A PTFE bellows has to be pulled open by its closed end, and two of these pieces together do the gripping. That makes 1200 a year for 600 pumps.

The bellows' end has a rim 105.6 mm across and 6 mm thick. Under the rim is a neck 94 mm in diameter and 4 mm high, and under that the end is 105.6 mm across again. A steel drive plate, 125 mm across, covers the rim. Six M4 screws come down through it on a 114 mm circle, the first 30° from the joint between the two pieces, and reach 4 mm past its lower face.

The worst pull comes if a stroke sensor fails while the pump is dry: 4869 N, shared round the rim. The set moves in a 128 mm bore full of dry air. An inductive sensor with 4 mm range, flush in that bore, must see the lower edge of these pieces arrive at the end of delivery.

A whole ring can't pass the 105.6 mm rim, so each piece is half a ring and enters the neck from the side. The inner radius is 47.4 mm, 0.4 mm clear of the neck. The ends are cut back 0.4 mm, so the halves don't meet before they are in place.

The neck sets the thickness at 4 mm. Under the rim the pair bears on about 1690 mm², so the PTFE sees 4869 / 1690 = 2.9 MPa. The load acts about 6.9 mm inside the screw circle. Worst off are the ends of each half, which stick out 30° past the last screw. Bending at that screw's hole is 4869 / 2π × 50.1 × (1 − cos 30°) / ((15.1 − 4) × 4² / 6) = 176 MPa. Twist adds about 55 MPa of shear, which makes √(176² + 3 × 55²) = 200 MPa together. Annealed 430 yields at 205 MPa or more, so the pair holds this rare load, but with almost nothing to spare.

The outside is 125 mm, flush with the drive plate and 1.5 mm from the sensor. Stainless 430 is magnetic, and an inductive sensor reads it from farther off than 304.

One thickness and a flat outline suit laser cutting. The three M4 holes are drilled and tapped afterwards, right through, so the screws use all 4 mm.

The model, in OpenSCAD:

```openscad
// Clamp ring. One half; it goes into the bellows' neck from the side, and pulls under the rim on the suction stroke.

$fn = 256;

M4_D = 4;
ROOM = 0.4;
NECK_D = 94;
RING_T = 4;
DRIVE_D = 125;
CLAMP_PCD = 114;
CLAMP_SCREWS = 6;

module clamp_holes() {
    for (i = [0 : CLAMP_SCREWS - 1])
        rotate((i + 0.5) * 360 / CLAMP_SCREWS)
            translate([CLAMP_PCD / 2, 0])
                circle(d = M4_D);
}

module half_plane() {
    translate([-DRIVE_D, ROOM])
        square([2 * DRIVE_D, DRIVE_D]);
}

linear_extrude(height = RING_T)
    intersection() {
        difference() {
            circle(d = DRIVE_D);
            circle(r = NECK_D / 2 + ROOM);
            clamp_holes();
        }
        half_plane();
    }
```
